A one-piece carbon propeller is held on its motor by four M3 button-head screws. Their heads, 5.7 mm wide, would dig into the laminate, so something has to go between.

The propeller's hub is 34 mm across and 8 mm thick, flat on top. The screws stand on a 23 mm circle about its axis, evenly spaced. The motor's centring spigot ends 1 mm below the hub's top face. The screws are 16 mm long and need at least 5 mm of thread in the motor.

Lift is 110 N, upwards, and the torque is 3.3 N m, at up to 5,200 rpm. The part must not upset the balance. It sits in spray and sun and comes off whenever a blade is changed. Eight per aircraft, 800 a year.

Lift pulls the hub up against the screw heads, 110 / 4 = 27.5 N each on top of their clamping force. A flat disc spreads this over the laminate.

I make it 32 mm across, just inside the hub's edge and 1.6 mm beyond the heads. At 2 mm thick it leaves the screws 16 − 8 − 2 = 6 mm in the motor. The spigot stays below the hub's face, so the disc needs no hole in the middle and covers the bore. Four 3.4 mm holes take the screws.

A round disc with even holes is balanced by its shape. It is laser cut from 6061 sheet, tumbled so that no burr marks the carbon, and anodised.

The model, in CadQuery:

```python
"""Propeller plate."""

import cadquery as cq

CLEAR = {3: 3.4, 4: 4.5, 5: 5.5}
PROP_PCD = 23
PROP_PLATE_D, PROP_PLATE_T = 32, 2


def make_propeller_plate():
    return (
        cq.Workplane("XY")
        .circle(PROP_PLATE_D / 2)
        .extrude(PROP_PLATE_T)
        .faces(">Z")
        .workplane(origin=(0, 0, PROP_PLATE_T))
        .polarArray(PROP_PCD / 2, 45, 360, 4)
        .hole(CLEAR[3])
    )


result = make_propeller_plate()
```
